- Counterweight for a robot arm, hung on the tail of its push rod. Two plates lie on each face of the tail; 800 plates a year.
- Datum: the crank pin's axis; x to the rear, y up along the rod, in mm.
- Each plate must return at least 165 Nm about the pin when the rod leans 70 degrees forward.
- Tail: 50 thick, with M12 threads right through at (70, -460), (260, -470) and (330, -680).
- Room: x from -25 to 430, y from -370 down. A motor passes beneath, so stay above the line (-25, -500), (140, -625), (310, -716), (355, -761), (430, -761).
- Sideways there are 90 mm for two plates, and cables run just beyond: nothing may catch them.
- The weight stops hard when the arm meets its buffers.

All that is asked is mass in an awkward space, so plain S235 plate is enough. It is plasma-cut, 40 mm thick; two plates fill 80 of the 90 mm.

The outline follows the room. Its lower edge is hollowed to pass over the motor, and its rear reaches out to 425 mm, where mass has a long lever. The area is about 103,000 mm², so a plate weighs 32 kg. With the rod at 70 degrees its centre lies 0.58 m from the pin: 32 x 9.81 x 0.58 = 182 Nm.

Three M12 countersunk screws pass through each pair into the tail and end flush, so no head can catch a cable. Each 13.5 mm hole is countersunk on both faces. The same plate then serves on either side of the tail, inside or outside, and the shop cuts and stocks one part.

CAD program (CadQuery, mm):

```python
"""Weight plate."""

import cadquery as cq

CLEARANCE = {3: 3.4, 4: 4.5, 5: 5.5, 6: 6.6, 8: 9, 10: 11, 12: 13.5, 16: 17.5}  # ISO 273 medium
COUNTERSINK = {8: 18, 10: 22.5, 12: 27}  # for ISO 10642

WEIGHT_T = 40
WEIGHT_RELIEF = [(140, -619, 60), (310, -710, 60), (355, -755, 10), (415, -755, 10)]  # clears the motor beneath, even while the arm squeezes its buffer
WEIGHT_EDGE = [*WEIGHT_RELIEF, (425, -640, 20), (425, -570, 20), (260, -378, 20)]
WEIGHT_OUTLINE = [(-20, -378, 15), (-20, -495, 20), *WEIGHT_EDGE]
WEIGHT_BOLTS = [(70, -460), (260, -470), (330, -680)]  # sunk flush, to pass the harness


def outline(points):
    """The face inside a polygon whose corners carry a radius."""
    corners = [(x, y) for x, y, _ in points]
    sketch = cq.Sketch().polygon([*corners, corners[0]])
    for x, y, radius in points:
        sketch = sketch.reset().vertices(cq.selectors.NearestToPointSelector((x, y, 0))).fillet(radius)
    return sketch.reset()


plate = cq.Workplane("XY").placeSketch(outline(WEIGHT_OUTLINE)).extrude(WEIGHT_T)

# countersunk from the top, then from the bottom, where the local axes are swapped
plate = (
    plate.copyWorkplane(cq.Workplane("XY", origin=(0, 0, WEIGHT_T)))
    .pushPoints(WEIGHT_BOLTS)
    .cskHole(CLEARANCE[12], COUNTERSINK[12], 90, depth=WEIGHT_T / 2)
)
plate = (
    plate.copyWorkplane(cq.Workplane("YX"))
    .pushPoints([(y, x) for x, y in WEIGHT_BOLTS])
    .cskHole(CLEARANCE[12], COUNTERSINK[12], 90, depth=WEIGHT_T / 2)
)

result = plate
```
